A servo motor hangs on the rear face of a belt housing and is shifted by hand to tension the belt. This part joins the two and guides the shift.

Zero is the motor's axis on the housing's rear face. The housing has an oblong opening there, 38 wide and 41.8 long, in a 7.5 thick floor; the motor must be able to move 4 in all. A clamping sleeve 22 across turns on the shaft and ends 2.5 inside the housing.

The motor has a flange 60 square, a spigot 50 x 3 and a plain shaft 30 long, whose end must come 23 inside the housing. Four M4 screws on a 49.5 square squeeze motor, part and housing together with about 2.5 kN each; their nuts slide in two slots in the housing. The belt pulls up to 260 N sideways.

Keep within 60 across the housing and 70 along it. Yearly need: 800.

A 30 mm shaft that must end 23 mm inside the housing sets the thickness: 7 mm. The plate is milled from 6061-T6 and anodised, with the motor's seat bored first.

That seat is 50 mm across and 3.5 deep, so the motor's 3 mm spigot centres without touching bottom and the flange bears flat. On the other side a round spigot, 37.8 mm across and 3 high, runs in the 38 mm opening. It guides the shift, and its meeting the opening's ends gives 41.8 - 37.8 = 4 mm of travel, so no separate stops are needed.

The centre hole is 30 mm, 4 mm clear of the sleeve all round. The screws pass through plain 4.5 mm holes, because the slots are left to the housing. Friction holds the setting: 4 x 2.5 kN x 0.1 = 1,000 N against 260 N. At 63 x 59 mm the plate covers the opening and stays inside the housing's width.

The part in CadQuery (millimetres):

```python
"""Motor plate. Z = 0 lies on the housing's rear face; the motor stands on the far side."""

import cadquery as cq

M4_CLEAR = 4.5
HOLE_BREAK = 0.3
MOTOR_SQUARE = 49.5
MOTOR_SCREWS = [(a * MOTOR_SQUARE / 2, b * MOTOR_SQUARE / 2) for a in (-1, 1) for b in (1, -1)]
MOTOR_SEAT_D = 50  # H7
MOTOR_SEAT_DEPTH = 3.5
PLATE_LENGTH = 63
PLATE_WIDTH = 59
PLATE_THICK = 7
PLATE_CORNER_R = 4
PLATE_BREAK = 0.3
GUIDE_W = 38  # oblong opening in the housing
GUIDE_PLAY = 0.2
GUIDE_H = 3  # the plate's spigot
SHAFT_HOLE_D = 30  # round the sleeve
LEAD = 0.5  # lead-in chamfers


plate = (
    cq.Workplane("XY")
    .rect(PLATE_LENGTH, PLATE_WIDTH)
    .extrude(-PLATE_THICK)
    .edges("|Z")
    .fillet(PLATE_CORNER_R)
    .faces("<Z or >Z")
    .edges()
    .chamfer(PLATE_BREAK)
)

# spigot that runs in the housing's opening
plate = plate.union(cq.Workplane("XY").circle((GUIDE_W - GUIDE_PLAY) / 2).extrude(GUIDE_H))

# seat for the motor's spigot
plate = (
    plate.faces("<Z")
    .workplane(origin=(0, 0, -PLATE_THICK))
    .cboreHole(SHAFT_HOLE_D, MOTOR_SEAT_D, MOTOR_SEAT_DEPTH)
    .faces("<Z")
    .workplane(origin=(0, 0, -PLATE_THICK))
    .pushPoints(MOTOR_SCREWS)
    .cskHole(M4_CLEAR, M4_CLEAR + 2 * HOLE_BREAK, 90)
)

plate = plate.faces(">Z").edges().chamfer(LEAD)
plate = plate.faces("<Z").edges(cq.selectors.RadiusNthSelector(-1)).chamfer(LEAD)

result = plate
```
